A holding brake in a servo motor grips a 3 mm steel disc, and this hub connects that disc to the shaft, with up to 70 N m either way. The shaft's seat is 39.96 mm across and 20 mm long, from a 45 mm shoulder to a circlip; an 8 × 7 × 18 round-ended key stands 3 mm out of it. The disc lies 7 to 10 mm from the shoulder and must slide freely by 0.2 mm. Its internal spline has 24 grooves from 32.65 to 35.65 mm radius, 5.55 mm wide at the mouth and 3.35 at the floor. The disc is pushed on blind, from the circlip's side, when the motor is closed. It may then lie up to 2 mm off centre, and its bore has a 0.6 mm chamfer on the side that meets the hub. We make 8,000 motors a year.

The teeth run straight from end to end, so a press can form them in powder, with no tooth cutting. At 8,000 a year that pays for the die.

The 24 teeth are 5.4 mm wide at the root and 3.2 at the tip, and reach 35.5 mm radius. This leaves the disc free to slide. At the circlip's end they have a 5 mm chamfer, turned after sintering, to centre the disc as it arrives. It runs through teeth and roots, from 30.5 mm radius at the end face. The disc's mouth is 33.25, so it catches a disc 2.75 mm off centre, where 2 mm is needed, and it leaves full teeth to 15 mm from the shoulder, past the disc. A 2.5 mm chamfer would start at 33 mm radius and catch a disc only 0.25 mm off centre, and hardly more when the teeth are in line, as their tapered flanks then land beside the disc's grooves.

The hub is 20 mm long and fills the seat between shoulder and circlip. The bore is ground to 40 mm, for an easy slide over the shaft. The keyway is broached to 8.02 mm, as play there would add to the shaft's rock under the brake.

The key is the hardest-worked place: 70 N m at 20 mm radius is 3,500 N, on 10 mm of straight flank about 3 mm high, or 117 MPa. Over the keyway 9 mm of metal remains below the teeth, and 7 mm at the end face, where the chamfer is deepest.

CAD program (CadQuery, mm):

```python
"""Brake hub. The teeth and their roots are chamfered at the rear, where they enter the disc."""

import math
import cadquery as cq

HUB_KEY_PLAY = 0.02
HUB_SEAT_D = 40
HUB_KEY = (8, 7, 18)
INNER_KEYWAY_DEEP = 4
KEYWAY_R = 0.4
SPLINE_TEETH = 24
SPLINE_R = (32.5, 35.5)
SPLINE_TOOTH = (5.4, 3.2)
BRAKE_HUB_L = 20
HUB_LEAD = (0.6, 5)
PUNCH_FLAT = 0.2


def polar(radius, angle):
    return radius * math.cos(math.radians(angle)), radius * math.sin(math.radians(angle))


def revolved(*points):
    """An outline of (radius, z), revolved about Z."""
    return cq.Workplane("XZ").polyline(points).close().revolve(360, (0, 0, 0), (0, 1, 0))


def keyed_bore(d, key, play, length, stock=0.0):
    """A bore with its DIN 6885 keyway, toward Y."""
    keyway = (
        cq.Workplane("XY")
        .box(key[0] + play - 2 * stock, d / 2 + key[1] - INNER_KEYWAY_DEEP + 0.3 - stock, length, centered=(True, False, False))
        .edges("|Z and >Y")
        .fillet(KEYWAY_R)
    )
    return cq.Workplane("XY").circle(d / 2 - stock).extrude(length).union(keyway)


def spline_outline(play=0.0):
    (root, tip), (wide, narrow) = SPLINE_R, SPLINE_TOOTH
    flank = [(root + play, -wide / 2 - play / 2), (tip + play, -narrow / 2 - play / 2), (tip + play, narrow / 2 + play / 2), (root + play, wide / 2 + play / 2)]
    points = [polar(r, 360 / SPLINE_TEETH * k + math.degrees(across / r)) for k in range(SPLINE_TEETH) for r, across in flank]
    return cq.Workplane("XY").polyline(points).close()


def brake_hub_blank(stock):
    """The hub before its teeth are chamfered, with a lead-in at its front. Stock is what is left in bore and keyway; at 0 both have their finished size."""
    lead, mouth = HUB_LEAD[0], HUB_SEAT_D / 2 + PUNCH_FLAT
    return (
        spline_outline()
        .extrude(BRAKE_HUB_L)
        .cut(keyed_bore(HUB_SEAT_D, HUB_KEY, HUB_KEY_PLAY, BRAKE_HUB_L, stock))
        .cut(revolved((0, 0), (mouth + lead, 0), (mouth, lead), (0, lead)))
    )


lead, tip = HUB_LEAD[1], SPLINE_R[1]
result = brake_hub_blank(0).cut(
    revolved((tip - lead, BRAKE_HUB_L), (tip + 1, BRAKE_HUB_L - lead - 1), (tip + 1, BRAKE_HUB_L))
)
```
